A gripper's jaw swings about 20° on this part, several times a second, in grease. Measure everything from the rear face of the aluminium body, going inward along the axis.

- The body is 26 mm thick, with a 4.5 mm bore right through. At the rear the bore opens into a recess 6.5 mm across and 1.2 mm deep.
- A slot runs from 6.8 to 19.2 mm. It holds the jaw, 11.985 mm wide with a 4.5 mm bore, and a 0.15 mm liner on each wall with a 4.9 mm hole that may sit 0.4 mm off centre.
- Two M3 set screws come in from the side, at 3.5 and 22.5 mm.

The jaw loads it with 258 N across the axis, or with a sideways moment of 2.2 N m. The rear face is a mounting face, and nothing may stand out of either face. We build 4,000 a year.

The sideways moment governs: half of 2200 N mm on a 4.47 mm round gives 1100 / 8.8 = 125 MPa. C45 carries that easily. It is turned, then hardened and ground, because the jaw's bore runs straight on it with 0.03 mm of play.

A head 6 mm across and 1 mm high seats in the recess and ends 0.2 mm below the rear face. With 25.8 mm of overall length, the far end would come flush with the front, but only at nominal sizes. ISO 2768-m allows 0.2 mm each on the body's thickness and the spindle's length, and 0.1 mm each on the recess and the head, so the end could stand out by up to 0.6 mm. The spindle is therefore 25.2 mm long overall: its far end lies 0.6 mm inside the front face at nominal sizes, and flush with it at worst.

The front set screw drops into a 4 mm neck, 22.3 mm from the head's outer face, and holds the spindle lengthways. The neck's sloped sides let it pass the thin liners without catching. A 0.5 mm chamfer brings the leading end down to 3.47 mm, so it finds a liner hole that is 0.4 mm off. The relief under the head is run-out for the grinding wheel.

The model, in build123d:

```python
"""Jaw spindle. Head on z = 0."""

from build123d import *

EDGE_BREAK = 0.2
PIVOT_D = 4.5
SPINDLE_D = PIVOT_D - 0.03
SPINDLE_CHAMFER = 0.5
SPINDLE_CENTRE_D = 1
SPINDLE_HEAD_D = 6  # stops the spindle short of the front face
SPINDLE_HEAD_H = 1
SPINDLE_END_GAP = 0.6  # keeps the far end inside the front face at ISO 2768-m
NECK_D = 4  # takes the front set screw's point
NECK_W = 2.6
NECK_RAMP = 0.4  # lets the neck pass the liners
RELIEF_W = 1  # run-out of the grinding wheel under a head
RELIEF_DEPTH = 0.15
BODY_T = 26
SET_SCREW_Y = 9.5
HEAD_SEAT_DEPTH = 1.2  # keeps the spindles' heads under the rear mounting face
SPINDLE_Y = BODY_T / 2 - HEAD_SEAT_DEPTH + SPINDLE_HEAD_H
SPINDLE_L = SPINDLE_Y + BODY_T / 2 - SPINDLE_END_GAP
NECK_Z = SPINDLE_Y + SET_SCREW_Y
ON_FLOOR = (Align.CENTER, Align.CENTER, Align.MIN)


def rims(part, d, *heights):
    """The circular edges of diameter d about z at these heights."""
    return [e for e in part.edges().filter_by(GeomType.CIRCLE)
            if abs(e.radius - d / 2) < 1e-4 and any(abs(e.arc_center.Z - z) < 1e-4 for z in heights)]


def ring_groove(inner_d, outer_d, z, width):
    with BuildSketch(Plane.XY.offset(z)) as ring:
        Circle(outer_d / 2)
        Circle(inner_d / 2, mode=Mode.SUBTRACT)
    extrude(ring.sketch, amount=width, mode=Mode.SUBTRACT)


with BuildPart() as spindle:
    Cylinder(SPINDLE_D / 2, SPINDLE_L, align=ON_FLOOR)
    Cylinder(SPINDLE_HEAD_D / 2, SPINDLE_HEAD_H, align=ON_FLOOR)
    chamfer(rims(spindle, SPINDLE_D, SPINDLE_L), SPINDLE_CHAMFER)
    chamfer(rims(spindle, SPINDLE_HEAD_D, 0), EDGE_BREAK)
    ring_groove(SPINDLE_D - 2 * RELIEF_DEPTH, PIVOT_D, SPINDLE_HEAD_H, RELIEF_W)
    with BuildSketch(Plane.XZ):
        with Locations((0, NECK_Z)):
            Polygon((NECK_D / 2, NECK_W / 2), (NECK_D / 2, -NECK_W / 2),
                    (PIVOT_D / 2, -NECK_W / 2 - NECK_RAMP), (PIVOT_D / 2, NECK_W / 2 + NECK_RAMP), align=None)
    revolve(axis=Axis.Z, mode=Mode.SUBTRACT)
    with Locations((0, 0, SPINDLE_L)):
        Cone(0, SPINDLE_CENTRE_D / 2, SPINDLE_CENTRE_D / 2, align=(Align.CENTER, Align.CENTER, Align.MAX), mode=Mode.SUBTRACT)

result = spindle.part
```
